This yoke joins a steering shaft's lower universal joint to the steering gear, and 30,000 are needed a year. Measured from the joint's centre, it holds two needle cups, 15 mm in diameter and 8.5 mm long, with their outer ends 20 mm out on one axis; the cross between them is 35 mm over its 10 mm journals and goes in before the cups, and the joint bends 35° any way. The gear's stub has 28 serrations, 19 mm over the tips and 17.5 mm at the roots, and reaches to 29 mm from the centre; a notch in it takes an M10 bolt, tightened to 50 Nm, which runs parallel to the cups' axis, 40 mm from the centre and 13.2 mm off the shaft's axis, and the whole must pass 200 Nm in salt and mud.

C45, drop forged, suits a fork with thick lugs at this volume. The dies part on the plane through the cups' axis and the shaft's axis, with 5° of draft on the fork and 3° on the clamp lugs.

The ears have a radius of 11.5 mm, which leaves about 4 mm of steel round each cup. Their faces stand 21 mm out, 1 mm beyond the cups, so four lugs can be staked over each. Inside, the ear tips slope back at 30° to let the cross roll in.

The socket is broached right through into the fork. At 200 Nm the serrations see about 200,000 / (9.1 × 28 × 0.75 × 19) = 55 MPa. A 2 mm slit lets the bolt squeeze the stub. One lug is drilled 10.5 mm and spot-faced for the bolt's head; the other is tapped, with about 11 mm of thread. A 1 mm lead-in helps the fitter find the stub. Phosphate finishes it.

The model, in CadQuery:

```python
"""Gear yoke."""

import cadquery as cq
from math import cos, pi, radians, sin, tan

forge_draft = 5
stock = 1
blend_r = 2
ear_r, ear_face, arm, throat, ear_seat_d, ear_chamfer = 11.5, 21, 10.5, 12.5, 25, 0.3
cup_d = 15
cup_top = 20
tip_bevel, tip_relief = 30, 16.5  # inside the ears' tips, to let the cross roll in
stake_w, stake_reach = 2, 0.6
gear = dict(length=49, floor=25, belly=21.5, top=22, bolt=(40, 13.2))
hub_r, clear_lug, tapped_lug, lug_draft, lug_face, slit, lead_in = 13.5, 13.4, 12.6, 3, 11.5, 2, 1
bolt_d, bolt_clear, bolt_seat_d = 10, 10.5, 23  # for the vehicle's M10 x 1.5 pinch bolt, which lies in the stub's notch, and a 16 mm socket
teeth, spline_major, spline_minor = 28, 19, 17.5  # mates with the gear's 28-tooth serrated stub
crown = 23


def outline(corners):
    """A face through corners (x, y) or (x, y, radius)."""
    points = [c[:2] for c in corners]
    face = cq.Sketch().polygon(points + points[:1])
    for x, y, *radius in corners:
        if radius:
            face = face.vertices(cq.selectors.NearestToPointSelector((x, y, 0))).fillet(radius[0]).reset()
    return face


def mirror_y(corners):
    return corners + [(x, -y, *radius) for x, y, *radius in corners[::-1] if y]


def turned(corners):
    """A section of (radius, z), revolved about z."""
    return cq.Workplane("XZ").placeSketch(outline(corners)).revolve(360, (0, 0, 0), (0, 1, 0))


def turned_x(corners):
    """A section of (x, radius), revolved about x."""
    return cq.Workplane("XY").placeSketch(outline(corners)).revolve(360, (0, 0, 0), (1, 0, 0))


def drafted(corners, taper):
    half = cq.Workplane("XZ").placeSketch(outline(mirror_y(corners))).extrude(25, taper=taper)
    return half.mirror("XZ", union=True)


def seams(body, *parts):
    """The edges of body where the surfaces of the parts meet."""

    def touches(edge, part):
        middle = cq.Vertex.makeVertex(*edge.positionAt(0.5).toTuple())
        return min(middle.distance(shell) for shell in part.val().Shells()) < 0.002

    return body.edges().filter(lambda e: all(touches(e, part) for part in parts))


def ear_bosses():
    return turned(mirror_y([(0, crown + 0.2), (-ear_r, crown + 0.2, 4)]))


def draft_ends(end):
    return drafted([(-2 * ear_r, crown), (end, crown)], forge_draft)


def open_fork(corners):
    run = (tip_relief - throat) / tan(radians(tip_bevel))
    return drafted([(-2 * ear_r, tip_relief), (-run, tip_relief, 6), (0, throat, 4), *corners], -forge_draft)


def cup_seats(yoke, seat_d):
    """Both ears are faced, reamed in line and chamfered; four lugs are staked over each cup."""
    depth = (ear_face - cup_top) / 2
    bore = cq.Workplane("XY").cylinder(3 * ear_face, cup_d / 2)
    seat = cq.Workplane("XY", origin=(0, 0, ear_face)).circle(seat_d / 2).extrude(5)
    chamfer = cq.Workplane(
        obj=cq.Solid.makeCone(cup_d / 2, cup_d / 2 + ear_chamfer, ear_chamfer, cq.Vector(0, 0, ear_face - ear_chamfer))
    )
    stakes = (
        cq.Workplane("XY", origin=(0, 0, cup_top))
        .polarArray(cup_d / 2, 45, 360, 4)
        .rect(2 * stake_reach, stake_w)
        .extrude(depth)
    )
    dents = stakes.translate((0, 0, depth))

    yoke = yoke.cut(bore)
    for tool in (seat, chamfer):
        yoke = yoke.cut(tool).cut(tool.mirror("XY"))
    yoke = yoke.union(stakes).union(stakes.mirror("XY"))
    return yoke.cut(dents).cut(dents.mirror("XY"))


def forge_clamp_yoke(length, floor, belly, top, **_):
    end = length + 3 * stock
    yoke = turned_x([(0, 0), (end, 0), (end, hub_r), (floor + 8, hub_r, 8), (floor - 3, belly, 14), (0, belly)])
    sides = outline(mirror_y([(0, arm), (floor, arm, 25), (floor + 14, 15), (end, 15)]))
    yoke = yoke.intersect(cq.Workplane("XY", origin=(0, 0, -30)).placeSketch(sides).extrude(60))
    flanks = yoke.faces().filter(lambda f: abs(f.Center().y) > arm - 0.1 and abs(f.Center().z) < 0.1)
    yoke = flanks.edges().filter(lambda e: abs(e.Center().z) > 1).fillet(blend_r)
    body = yoke.union(ear_bosses())

    lug_outline = outline([(floor - 2, clear_lug, 3), (end, clear_lug), (end, -tapped_lug), (floor - 2, -tapped_lug, 3)])
    lugs = cq.Workplane("XZ").placeSketch(lug_outline).extrude(-top, taper=lug_draft)
    yoke = seams(body.union(lugs), body, lugs)
    body = yoke.filter(lambda e: e.Center().x < length and e.Center().y > 1).fillet(blend_r)

    fork = open_fork([(floor, throat, throat - 1)])
    yoke = seams(body.cut(fork), body, fork)
    yoke = yoke.filter(lambda e: e.Center().y < top - 0.1).fillet(1)
    yoke = yoke.faces(">Y").edges().filter(lambda e: e.Center().x < length).fillet(0.8)
    return yoke.intersect(draft_ends(end - 0.1))


def serration():
    tooth = [(spline_major / 2, -0.1), (spline_major / 2, 0.1), (spline_minor / 2, 0.42), (spline_minor / 2, 0.58)]  # radius, part of a pitch
    return [(r * cos(a), r * sin(a)) for n in range(teeth) for r, part in tooth for a in [2 * pi * (n + part) / teeth]]


length = gear["length"]
bolt = (*gear["bolt"], 0)

yoke = forge_clamp_yoke(**gear)
yoke = yoke.cut(cq.Workplane("YZ", origin=(length, 0, 0)).rect(100, 100).extrude(20))
yoke = cup_seats(yoke, ear_seat_d)

# serrated socket, with a 45 degree lead-in
yoke = yoke.cut(cq.Workplane("YZ").placeSketch(outline(serration())).extrude(2 * length))
mouth = cq.Solid.makeCone(
    spline_major / 2 + lead_in, spline_major / 2 - lead_in, 2 * lead_in, cq.Vector(length, 0, 0), cq.Vector(-1, 0, 0)
)
yoke = yoke.cut(cq.Workplane(obj=mouth))

# pinch bolt
yoke = yoke.cut(cq.Workplane("XY", origin=bolt).circle(bolt_clear / 2).extrude(20))
yoke = yoke.cut(cq.Workplane("XY", origin=bolt).circle(bolt_d / 2).extrude(-20))  # tapped
yoke = yoke.cut(cq.Workplane("XY", origin=bolt).workplane(offset=lug_face).circle(bolt_seat_d / 2).extrude(10))
yoke = yoke.cut(cq.Workplane("XY").box(2 * length, 30, slit, centered=(False, False, True)))

result = yoke
```
